Eighty sheets, held together by bonding varnish on their faces, make up one motor's 40 mm stator stack, so the need is 1.6 million a year. Inside it a rotor with eight poles, 28 mm across, turns at 3,000 rpm and needs 0.5 mm of air. Outside is an aluminium shell with a 52 mm bore and a groove at 30 degrees, 3.2 mm wide and reaching to a 27.3 mm radius, which must fix the stack's angle. Twelve coils, each of 11 turns of 0.85 mm wire, are wound in place by a needle that needs a lane of 1.8 mm. Folded film 0.25 mm thick lines the slots.

Eight poles at 3,000 rpm make the field alternate at 200 Hz, so the iron must be thin sheet. M400-50A at 0.5 mm makes the stack from 80 sheets; 0.35 mm would take 114. At 1.6 million a year a progressive die is the only sensible way to cut them.

The bore is 29 mm for the air gap, and the outside is 51.94 mm, an easy fit in the shell. Twelve teeth, 3.4 mm wide, each carry one coil. The slot mouths are 2.2 mm, wide enough for the needle's lane.

The tooth tips spread to carry the flux and to keep the coils in. They are about 0.8 mm thick at the mouth, more than the sheet itself, so they punch cleanly. The slots' outer corners have a 0.6 mm radius, which the folded film can follow. One lug, 3 mm wide and out to 27 mm, runs in the shell's groove.

CAD program (build123d, mm):

```python
"""Stator lamination."""

import math
from build123d import *

SLOTS = 12
SHEET = 0.5
STATOR_D, STATOR_BORE, TOOTH_W, SLOT_MOUTH = 51.94, 29, 3.4, 2.2
SHOE_TIP, SHOE_ROOT, SLOT_FLOOR, SLOT_CORNER = 15.3, 15.8, 23.7, 0.6
CLOCK_ANGLE = 30
CLOCK_W = 3
CLOCK_R = 27


def tan(degrees):
    return math.tan(math.radians(degrees))


def polar(r, degrees):
    return r * math.cos(math.radians(degrees)), r * math.sin(math.radians(degrees))


def turned(corners, degrees):
    return [(*polar(math.hypot(x, y), degrees + math.degrees(math.atan2(y, x))), *radius) for x, y, *radius in corners]


def outline(points, plane=Plane.XZ):
    """A polygon on a plane; a third number rounds that corner."""
    with BuildSketch(plane) as sketch:
        with BuildLine():
            Polyline([p[:2] for p in points], close=True)
        make_face()
        for x, y, radius in (p for p in points if len(p) > 2 and p[2]):
            fillet(sketch.vertices().sort_by_distance((x, y, 0))[0], radius)
    return sketch.sketch


def clock_corners(play=0.0):
    """The stator's lug as (x, y, corner radius), or with play the shell's groove for it."""
    root, tip, half = SLOT_FLOOR + 0.5, CLOCK_R + 3 * play, CLOCK_W / 2 + play
    return turned([(root, -half), (tip, -half, 0.5), (tip, half, 0.5), (root, half)], CLOCK_ANGLE)


SLOT_ANGLES = [(k + 0.5) * 360 / SLOTS for k in range(SLOTS)]


def slot_half(u, inset=0.0):
    """Half the width of a slot at u along its middle, inside a lining of that thickness."""
    return u * tan(180 / SLOTS) - (TOOTH_W / 2 + inset) / math.cos(math.pi / SLOTS)


def slot_corners():
    half = [(STATOR_BORE / 2 - 1, SLOT_MOUTH / 2), (SHOE_TIP, SLOT_MOUTH / 2), (SHOE_ROOT, slot_half(SHOE_ROOT)), (SLOT_FLOOR, slot_half(SLOT_FLOOR), SLOT_CORNER)]
    return [(u, -v, *r) for u, v, *r in half] + half[::-1]


def slotted_ring(outside, bore):
    with BuildSketch() as ring:
        Circle(outside / 2)
        Circle(bore / 2, mode=Mode.SUBTRACT)
        with PolarLocations(0, SLOTS, SLOT_ANGLES[0]):
            add(outline(slot_corners(), Plane.XY), mode=Mode.SUBTRACT)
    return ring.sketch


with BuildPart() as lamination:
    extrude(slotted_ring(STATOR_D, STATOR_BORE), amount=SHEET)
    extrude(outline(clock_corners(), Plane.XY), amount=SHEET)

result = lamination.part
```
